Instead of a right hand, our toy robot has a blunt drill about 30 mm long. It is made in two halves that close round the wrist, and this is the front half, the one the buyer sees. Datum: centre of the drill's top face; z is up the arm.

Neighbours:
- The wrist comes in from above: a square neck, 7.0 mm across corners, two of them in the plane where the halves meet, down to z = −2.4, then a round flange 9.0 mm across and 1.1 thick. It must carry the drill and keep it from turning.
- A strap on the cuff's front, 5 mm wide, reaches 0.8 mm below the top face.
- The rear half meets it on the plane through the axis. It has 1.6 mm pins, 2.2 long, at z = −6.9 and −20.5, and at z = −14.2 a seat 4.6 mm across and 1.8 deep. A 2.3 × 8 screw comes through that seat and reaches 5 mm past the seam.

Loads are 50 N down and 15 N sideways. Stay within 14 mm of the axis, below z = −6 within 11 mm, and below z = −10 within 9 mm: as the arm swings, the drill passes the robot's hip and knee, which come as near as 9.6 mm to its axis. Trim colour by order; 200,000 a year.

A coloured, detailed half shell that a child pulls at suits ABS, moulded with the draw square to the seam. The wall is about 1.3 mm. The raised rings have about 2 mm. Left solid, the side lugs would be 3.6 mm across at the seam, nearly three times the wall, and likely to sink. So the hollow runs on into each lug from z = −2.5 to −7.5, 1.0 mm deep from the seam and out to 9.0 mm from the drill's axis, its outer edge rounded to 1.0 mm. That leaves 10.3 − 9.0 = 1.3 mm of wall, and 0.9 mm in the small groove round the lug. The top wall, which hangs on the wrist's flange, is 2.1 mm, and about 1.3 under the strap's notch. Round the flange even 1.3 mm would give π × 9 × 1.3 = 37 mm² in shear, below 2 MPa at 50 N.

The square opening has about 0.1 mm of play on each side of the neck and stops the drill from turning. A notch 5.4 mm wide and 0.9 deep, cut across the top from the seam to the front, takes the strap.

At z = −14.2 a 4.6 mm boss holds the screw in a 1.8 mm pilot, 5.5 mm deep. Its 4.4 mm spigot enters the rear half's seat, and two 1.8 mm holes take the pins. For the pins alone 2.6 mm of depth would do, but the 4 mm bosses would then be solid behind the holes, three times the wall, and would leave sink marks on the front. So the holes are 7.0 mm deep at z = −6.9 and 4.4 mm at z = −20.5, which still leaves about 1.3 mm or more in front of them. They have 0.6° of draft, and where the pins end, 2.2 mm in, they are still 1.75 mm across.

The flutes round the waist would hook the mould near the seam if they stood out radially. Each one runs straight back toward the seam with draft instead. A framed shield with six studs faces the draw directly.

The part in build123d (millimetres):

```python
"""Drill front."""

import math
from functools import cache
from build123d import *

def mirrored(*points):
    """A symmetric outline from its corners on the left side."""
    return (*points, *((-x, v) for x, v in reversed(points) if x))


FRONT = -1
LEFT, RIGHT = 1, -1
DRAFT = 1.5
GAP = 0.15  # beside pieces that only lie together
LEAD_IN = 0.3  # chamfer of bores, pins and shafts
WRIST_NECK, WRIST_FLANGE = 7, 9  # square neck across its corners, and its flange
WRIST_LENGTH = {LEFT: 1.8, RIGHT: 2.5}
DRILL = ((0, 0), (8, -0.2), (8, -6.3), (8.6, -6.6), (8.4, -9.6), (6.9, -10.6), (6.4, -15.4), (7.2, -15.7), (7.1, -18.6), (5.9, -19.1), (5.6, -22.7),
         (3.4, -24.4), (2.8, -28.5), (0, -28.7))
DRILL_ROOM = ((0, -2.1), (6.7, -2.3), (6.7, -8.9), (5.3, -10.2), (5.1, -17.6), (4.5, -18.2), (4.3, -22), (2.1, -23.7), (1.6, -27.2), (0, -27.4))
DRILL_SCREW_Z, DRILL_PINS_Z = -14.2, (-6.9, -20.5)
DRILL_PIN_DEPTHS = (7, 4.4)  # deeper than the pins need, so that no boss is solid behind the front
DRILL_FLUTES, FLUTE_CIRCLE, FLUTE_D, FLUTE_Z, FLUTE_LEAN = 18, 10.5, 3, (-16.2, -9.8), 5
DRILL_LUG, DRILL_LUG_X = ((0, -0.2), (2.2, -0.4), (2.3, -4.1), (1.9, -4.5), (2.3, -4.9), (2.2, -8.8), (0, -9.1)), 8
LUG_ROOM_RADIUS, LUG_ROOM_Z = 1, (-7.5, -2.5)  # the hollow in each lug, about the lug's own axis
DRILL_FRAME, DRILL_FIELD, DRILL_FRAME_RADII = mirrored((2.9, -6.9), (5.6, -0.35)), mirrored((2, -6.2), (4.6, 0.5)), (8.75, 8.3)
DRILL_NOTCH, STUD_RADIUS, STUD_CIRCLE = (-2.7, 2.7, -0.9, 1), 0.9, 15.9
DRILL_STUDS = ((-2.1, -2.2), (0, -2.2), (2.1, -2.2), (-1.3, -4), (1.3, -4), (0, -5.5))
WELL_D, WELL_FLOOR, WELL_WALL = 4.7, 3, 1
BOSS_D, PILOT_D, CLEARANCE_D = 4.6, 1.8, 2.5
PILOT_DEPTH = 5.5
SPIGOT_D, SPIGOT_LENGTH = 4.4, 1.8
PIN_D = 1.6
PIN_LENGTH = 2.2
PIN_BOSS_D = 4
RUN = 0.2  # clearance on a diameter, and the float of what runs between two faces
RIB_DRAFT = 0.6


def pair(shape):
    return [shape, shape.mirror(Plane.YZ)]


def outline(points, radius=0.0, grow=0.0):
    """A polygon with rounded corners."""
    turn = sum(a[0] * b[1] - a[1] * b[0] for a, b in zip(points, (*points[1:], points[0])))
    with BuildSketch() as sketch:
        Polygon(*(points if turn > 0 else points[::-1]), align=None)
        if grow:
            offset(amount=grow, kind=Kind.INTERSECTION)
        if radius:
            fillet(sketch.vertices(), radius)
    return sketch.sketch


def panel(x0, x1, z0, z1, radius=0.6, grow=0.0):
    return outline(((x0 - grow, z0 - grow), (x1 + grow, z0 - grow), (x1 + grow, z1 + grow), (x0 - grow, z1 + grow)), radius + grow)


def prism(sketch, start, end, taper=0.0):
    """A sketch in x and z, drawn out from one depth to another."""
    with BuildPart() as drawn:
        extrude(Plane.XZ.offset(start) * sketch, end - start, taper=taper)
    return drawn.part


def pad(sketch, top, start, edge=0.4, reach=12):
    """A raised panel: the sketch drawn out from the depth start up to the face of top, its edge rounded."""
    with BuildPart() as raised:
        add(prism(sketch, start, start + reach, DRAFT))
        add(top, mode=Mode.INTERSECT)
        if edge:
            fillet(raised.faces().filter_by(lambda f: f.normal_at().Y < -0.3).sort_by(SortBy.AREA)[-1].edges(), edge)
    return raised.part


def dent(sketch, floor, start, reach=14, taper=-DRAFT):
    """What a recess takes away: the sketch drawn out from the face of floor."""
    with BuildPart() as sunk:
        add(prism(sketch, start, start + reach, taper))
        add(floor, mode=Mode.SUBTRACT)
    return sunk.part


def turned(profile, radius=0.0):
    """A solid about z from its outline (r, z), which starts and ends on the axis; radius rounds its corners."""
    with BuildPart() as solid:
        with BuildSketch(Plane.YZ) as sketch:
            add(outline(profile))
            if radius:
                fillet([v for v in sketch.vertices() if v.X > 0.01], radius)
        revolve(axis=Axis.Z)
    return solid.part


def post(x, z, d, start, end, taper=0.0):
    """A round pin along the draw, d across at the depth start; a positive taper narrows it toward end."""
    plane = Plane((x, -start, z), x_dir=(1, 0, 0), z_dir=(0, start - end, 0))
    length = abs(end - start)
    if taper:
        return Solid.make_cone(d / 2, d / 2 - length * math.tan(math.radians(taper)), length, plane)
    return Solid.make_cylinder(d / 2, length, plane)


def peg(x, z, d, root, tip):
    """A peg with a chamfered tip, from one depth to another."""
    with BuildPart() as stud:
        add(post(x, z, d, root, tip))
        chamfer(stud.faces().sort_by(Axis.Y)[-1].edges(), LEAD_IN)
    return stud.part


def wells(screws):
    """The wells in a rear half that the screws go down."""
    return [post(x, z, WELL_D, WELL_FLOOR, 34, -RIB_DRAFT) for x, z in screws]


def bosses(side, screws, dowels=()):
    """The posts that reach from the wall to the seam"""
    across = BOSS_D if side == FRONT else WELL_D + 2 * WELL_WALL
    return [post(x, z, d, -1, 34, -RIB_DRAFT) for places, d in ((screws, across), (dowels, PIN_BOSS_D)) for x, z in places]


def bores(side, screws, dowels=(), pilot=PILOT_DEPTH, depths=DRILL_PIN_DEPTHS):
    """Pilot and pin holes in a front half; screw holes in a rear one, and the seats on whose floor the spigots are clamped"""
    if side == FRONT:
        pin_holes = [post(x, z, PIN_D + RUN, 0, depth, RIB_DRAFT) for (x, z), depth in zip(dowels, depths)]
        return [post(x, z, PILOT_D, 0, pilot, RIB_DRAFT) for x, z in screws] + pin_holes
    steps = ((CLEARANCE_D, SPIGOT_LENGTH, WELL_FLOOR + 0.3), (SPIGOT_D + RUN, 0, SPIGOT_LENGTH))
    return [post(x, z, *step) for x, z in screws for step in steps]


def pins(side, screws, dowels=()):
    """What reaches past the seam: the spigots of a front half's bosses, or a rear half's pins"""
    if side == FRONT:
        return [peg(x, z, SPIGOT_D, 0, -SPIGOT_LENGTH) - post(x, z, PILOT_D, 1, -2) for x, z in screws]
    return [peg(x, z, PIN_D, 0, -PIN_LENGTH) for x, z in dowels]


def wrist(hand, grow=0.0):
    """The square neck and the flange that hold a hand, rising from z = 0; with grow, the neck's seat"""
    length = WRIST_LENGTH[hand]
    with BuildPart() as stub:
        with BuildSketch(Plane.XY.offset(-0.9)):
            RegularPolygon(WRIST_NECK / 2 + grow, 4)
        extrude(amount=length + 1.3)
        if not grow:
            add(turned(((0, length - 0.15), (WRIST_FLANGE / 2, length), (WRIST_FLANGE / 2, length + 1.1), (0, length + 1.25))))
    return stub.part


def flutes():
    """The ribs round half the drill's waist. Each runs back toward the seam with draft, so that none hooks the cavity."""
    low, high = FLUTE_Z
    with BuildPart() as ribs:
        for k in range(DRILL_FLUTES // 2 + 1):
            way = Vector(1, 0).rotate(Axis.Z, -360 * k / DRILL_FLUTES)
            foot, back = way * FLUTE_CIRCLE / 2, Vector(0, 1).rotate(Axis.Z, -math.copysign(DRAFT, way.X))
            with BuildSketch(Plane.XY.offset(low)):
                SlotCenterPoint(foot + back, foot, FLUTE_D)
            extrude(amount=high - low, dir=way * math.tan(math.radians(FLUTE_LEAN)) + (0, 0, 1))
    return ribs.part


@cache
def drill_skin(side):
    with BuildPart() as skin:
        add([turned(DRILL, 0.25), flutes()])
        add(pair(turned(DRILL_LUG, 0.25).moved(Location((DRILL_LUG_X, 0, 0)))))
        if side == FRONT:
            sleeve = [turned(((0, 1), (r, 1), (r, -8), (0, -8))) for r in DRILL_FRAME_RADII]
            add(pad(outline(DRILL_FRAME, 0.3), sleeve[0], 5, 0, 5))
            add(dent(outline(DRILL_FIELD, 0.3), sleeve[1], 5, 5), mode=Mode.SUBTRACT)
            for x, z in DRILL_STUDS:
                with Locations((x, -math.sqrt((STUD_CIRCLE / 2) ** 2 - x ** 2), z)):
                    Sphere(STUD_RADIUS)
            add(prism(panel(*DRILL_NOTCH, 0), -1, 10, -RIB_DRAFT), mode=Mode.SUBTRACT)
        else:
            add(wells([(0, DRILL_SCREW_Z)]), mode=Mode.SUBTRACT)
        split(bisect_by=Plane.XZ)
    return skin.part


DRILL_FASTENERS = [(0, DRILL_SCREW_Z)], [(0, z) for z in DRILL_PINS_Z]


def lug_room():
    """Where the hollow runs on into the left lug, so that the lug doesn't sink"""
    low, high = LUG_ROOM_Z
    with BuildPart() as room:
        with BuildSketch(Plane.XY.offset(low)):
            SlotCenterPoint((DRILL_LUG_X - 1, 0), (DRILL_LUG_X, 0), 2 * LUG_ROOM_RADIUS)
        extrude(amount=high - low)
    return room.part


def drill_room(side):
    """The hollow of half the drill, with the seat of the wrist"""
    with BuildPart() as room:
        add([turned(DRILL_ROOM), wrist(RIGHT, GAP).moved(Location((0, 0, -0.4), (0, 180, 0)))])
        add(pair(lug_room()))
        split(bisect_by=Plane.XZ)
        add(bosses(side, *DRILL_FASTENERS), mode=Mode.SUBTRACT)
        add(bores(side, *DRILL_FASTENERS))
    return room.part


with BuildPart() as shell:
    add(drill_skin(FRONT))
    add(drill_room(FRONT), mode=Mode.SUBTRACT)
    add(pins(FRONT, *DRILL_FASTENERS))

result = shell.part
```
